Two kinds of member have to be fixed to the drone's 25 mm landing legs without weakening the tubes: a 4 mm thick rail that carries the spray boom, and a cross bar whose ends are pressed to 2 mm. I want one clamp for both, as we will need 2,000 a year.

From the leg's axis, either member's near face lies 10 mm off, and its 3.4 mm hole is 18.5 mm along that face. Screws are M3 × 20, fitted with thread lock. At each end of the rail two clamps sit one above the other, 30 mm between centres, and slide up the leg during assembly.

The worst case is a person leaning on the boom's tip. That pulls a rail clamp's screw with about 510 N. The legs are anodised and often wet.

A single M3 screw can both pinch the leg and hold the member, if it goes through the member first. So the clamp is a slit ring with two ears, and the outer ear's face, 10 mm from the leg's axis, is the seat for rail or bar.

The ring is 31 mm outside and 10 mm high, milled in 6061. Its bore is 25.15 mm with 0.5 mm chamfers, so it slides up the leg without scraping the anodising. A 2 mm slit lets it close.

The near ear is drilled 3.4 mm and the far one tapped M3. Through the 4 mm rail the screw still has 5 mm of thread in the far ear. The 510 N load is about 100 MPa in an M3 screw. A 2.5 mm fillet joins each ear to the ring, where closing the slit bends it.

Thread lock keeps the rotors' vibration from loosening the screw. No nut is needed, so a clamp can be tightened from the outside with one key.

The model, in build123d:

```python
"""Leg clamp."""

from build123d import *

M3_CLEAR = 3.4
LEAD_IN = 0.5
TUBE_D = 25
SOCKET_PLAY = 0.15
RING_D, RING_H, RING_SLIT, RING_EAR, RING_BOLT, RING_REACH = 31, 10, 2, 10, 18.5, 23
RING_BORE = TUBE_D + SOCKET_PLAY
UP = (Align.CENTER, Align.CENTER, Align.MIN)
ALONG_Y = (-90, 0, 0)


def leg_clamp_section():
    with BuildSketch() as section:
        Circle(RING_D / 2)
        Rectangle(RING_REACH, 2 * RING_EAR, align=(Align.MIN, Align.CENTER))
        fillet(section.vertices().filter_by_position(Axis.X, 1, RING_D / 2), 2.5)
        fillet(section.vertices().group_by(Axis.X)[-1], 1)
        Circle(RING_BORE / 2, mode=Mode.SUBTRACT)
    return section.sketch


with BuildPart() as clamp:
    extrude(leg_clamp_section(), RING_H / 2, both=True)
    chamfer([edge for face in clamp.faces().filter_by(Plane.XY) for edge in face.inner_wires()[0].edges()], LEAD_IN)
    Box(RING_REACH, RING_SLIT, RING_H, align=(Align.MIN, Align.CENTER, Align.CENTER), mode=Mode.SUBTRACT)
    with Locations((RING_BOLT, 0, 0)):
        Cylinder(1.5, 2 * RING_EAR, rotation=ALONG_Y, mode=Mode.SUBTRACT)  # the far ear is tapped
        Cylinder(M3_CLEAR / 2, RING_EAR, rotation=ALONG_Y, align=UP, mode=Mode.SUBTRACT)

result = clamp.part
```
